A toy stunt car's inner body needs an upper half that closes over the drives and carries a tower and a roof light. Measured from the floor under the middle of the rear axle (x right, y forward, z up), it sits on a 63 mm wide tub at z 49, with screws from above at (±26.1, −30.4); keeps down two 5.5 mm axle bushes at x ±30, y 0, z 36; clears a board up to z 62.5 at y −19 and drives up to z 66 further forward; and carries the tower at z 64.5 behind y −11, with tabs at x ±20.2 to 23, y −24 to −17, toes at x ±12.3 to 17.8, y −27.5 to −26.2, a screw at y −21.3 and an aerial at (−6.8, −14.6), and the roof light at z 76, with screws at (±26, −6) and a 32 mm board round y 20. Those screws run on up into the car's shell, which is itself screwed to the tub at (±21, 66.5). Landings push 71 N up on a bush and 170 N along y on the tower's foot; yearly need is 200,000.

Two levels settle the shape: a deck at z = 64.5 for the tower and a roof at z = 76 for the light. A single ABS moulding with 1.5 mm walls steps between them and opens vertically, so the slots and screw holes in both levels need no slides. With plain draft, two other places would catch in that mould: the wall above each front tab's ledge would lean in by up to 0.3 mm, and the inward side of each rear screw post would be 0.14 mm fuller at the seam than under the deck. So that wall is 0.56 mm thicker at the ledge and leans 0.6° outward from there, which all but uses up the extra at its highest edge; the thicker patch spreads 3° on each side, where the mould's halves meet. The inward sides of the posts lean 0.6° the other way, from 6.35 mm across at the seam, and leave 0.9 mm round the wells for the screw heads.

The tower's 170 N goes into the edges of four slots in the deck, and its screw only has to hold it down. A tongue on each side reaches below the seam and ends in a saddle over the axle bush, so the 71 N goes into the side wall, which the rear screws and the shell hold down. Two small tabs, 2.5 mm deep, slip inside the tub's walls near the front and locate that end.

The rear corners have wells 4.6 mm wide that let the screw heads down to a 2 mm floor just above the seam. The roof is open under the light's board, which leaves room for its leads.

The part in CadQuery (millimetres):

```python
"""Upper chassis."""

import math
import cadquery as cq

WALL = 1.5
DRAFT = 1
RIB_DRAFT = 0.6
SLIP = 0.15
RUN = 0.2
SCREW_HOLE = 2.5
AXLE_Z = 36
ROLLER_Y = -24
BUSH_D = 5.5
HALF_W, TAIL, TUB_FRONT = 31.5, -30, 47.5
SEAM = 49
DECK = 64.5
CHEEK = 76
POST = (26.1, -30.4)
POST_D = 7
LOCATOR_X, LOCATOR_Y, LOCATOR_H = HALF_W - WALL - RUN, (30, 36), 2.5
RECESS_FRONT = -11
TOP_SCREW = (26, -6)
TOWER_SCREW_Y = -21.3
AERIAL = (-6.8, -14.6)
TOWER_TOE_X, TOWER_TOE_Y = (12.3, 17.8), (-27.5, -26.2)  # two toes on the rear face stand in slots of the deck
TOWER_TAB_X, TOWER_TAB_Y = (20.2, 23), (ROLLER_Y, -17)
SIDES = (1, -1)


def level(z):
    """Workplane for (x, y), facing up."""
    return cq.Workplane("XY", origin=(0, 0, z))


def panel(u0, u1, v0, v1, z):
    return level(z).center((u0 + u1) / 2, (v0 + v1) / 2).rect(abs(u1 - u0), abs(v1 - v0))


def profile(points):
    """Side profile in (y, z), extruded over the full width."""
    return cq.Workplane("YZ").polyline(points).close().extrude(HALF_W, both=True)


def pegs(places, z, d, length, draft=RIB_DRAFT):
    """Round bosses or holes that run up from each place, narrowing by the draft."""
    cone = cq.Solid.makeCone(d / 2, d / 2 - length * math.tan(math.radians(draft)), length)
    return level(z).pushPoints(places).eachpoint(lambda loc: cone.moved(loc), True)


def tub(height, inset=0, front=TUB_FRONT):
    plan = cq.Sketch().rect(2 * (HALF_W - inset), front - TAIL - 2 * inset).vertices().fillet(3 - inset)
    return level(SEAM).center(0, (TAIL + front) / 2).placeSketch(plan).extrude(height, taper=DRAFT)


def upper_room():
    roof = [(TAIL, SEAM), (70, SEAM), (70, CHEEK), (RECESS_FRONT + 2, CHEEK), (RECESS_FRONT + 1.8, DECK - WALL), (TAIL + 3.2, DECK - WALL), (TAIL, DECK - 5)]
    return tub(CHEEK - WALL - SEAM, WALL, TUB_FRONT + 10).intersect(profile(roof))


def make_upper_chassis():
    posts = [(s * POST[0], POST[1]) for s in SIDES]
    flank = [(TAIL - 5, SEAM), (43, SEAM), (42.8, 57), (22, CHEEK), (-12, CHEEK), (-16, 74.3), (-21, 69.6), (-24, DECK), (TAIL + 2.5, DECK), (TAIL - 5, DECK - 8.2)]
    body = (
        tub(CHEEK - SEAM, front=TUB_FRONT + 10)
        .union(pegs(posts, SEAM, POST_D, DECK - SEAM))  # the room takes their inward sides away
        .cut(upper_room())
        .union(pegs(posts, SEAM, POST_D - 0.65, DECK - WALL / 2 - SEAM, -RIB_DRAFT))  # inward sides, moulded from below
    )
    for s in SIDES:  # above each front tab's ledge the wall is moulded from above, so it leans outward
        low = panel(s * (LOCATOR_X - 0.4), s * (HALF_W - 0.9), *LOCATOR_Y, SEAM + LOCATOR_H)
        high = panel(s * (LOCATOR_X - 0.2), s * (HALF_W - 0.9), LOCATOR_Y[0] - 1, LOCATOR_Y[1] + 1, 70)
        body = body.union(cq.Workplane(obj=cq.Solid.makeLoft([low.val(), high.val()], True)))
    body = (
        body.intersect(profile(flank))
        .cut(panel(1.9 - HALF_W, HALF_W - 1.9, TAIL - 5, RECESS_FRONT + 0.5, CHEEK).extrude(DECK - CHEEK, taper=DRAFT))  # the tower's deck
        .cut(panel(-22.5, 22.5, RECESS_FRONT + 2, 30, CHEEK).extrude(-WALL))  # open under the roof light
    )
    for s in SIDES:  # tongues hold the axle's bushes down, tabs locate the front
        body = (
            body.union(panel(s * (HALF_W - WALL), s * HALF_W, -BUSH_D / 2, BUSH_D / 2, SEAM).extrude(AXLE_Z + 1.8 - SEAM, taper=RIB_DRAFT))
            .union(panel(s * (LOCATOR_X - 1.2), s * LOCATOR_X, *LOCATOR_Y, SEAM).extrude(-LOCATOR_H))
            .union(panel(s * (LOCATOR_X - 1.2), s * (HALF_W - 0.9), *LOCATOR_Y, SEAM).extrude(LOCATOR_H))
            .cut(panel(s * (TOWER_TAB_X[0] - RUN), s * (TOWER_TAB_X[1] + RUN), TOWER_TAB_Y[0] - SLIP, TOWER_TAB_Y[1] + SLIP, DECK).extrude(-3))
            .cut(panel(s * (TOWER_TOE_X[0] - RUN), s * (TOWER_TOE_X[1] + RUN), TOWER_TOE_Y[0] - 0.1, TOWER_TOE_Y[1] + RUN, DECK).extrude(-3))
        )
    top_screws = [(s * TOP_SCREW[0], TOP_SCREW[1]) for s in SIDES]
    return (
        body.cut(cq.Workplane("YZ", origin=(0, 0, AXLE_Z)).circle((BUSH_D + RUN) / 2).extrude(HALF_W, both=True))
        .cut(pegs(posts, SEAM + 2, 4.6, DECK - SEAM, -RIB_DRAFT))
        .cut(level(SEAM).pushPoints(posts).circle(SCREW_HOLE / 2).extrude(2))
        .cut(level(CHEEK).pushPoints(top_screws).circle(SCREW_HOLE / 2).extrude(-WALL))
        .cut(level(DECK).pushPoints([(0, TOWER_SCREW_Y), AERIAL]).circle(SCREW_HOLE / 2).extrude(-WALL))
    )


result = make_upper_chassis()
```
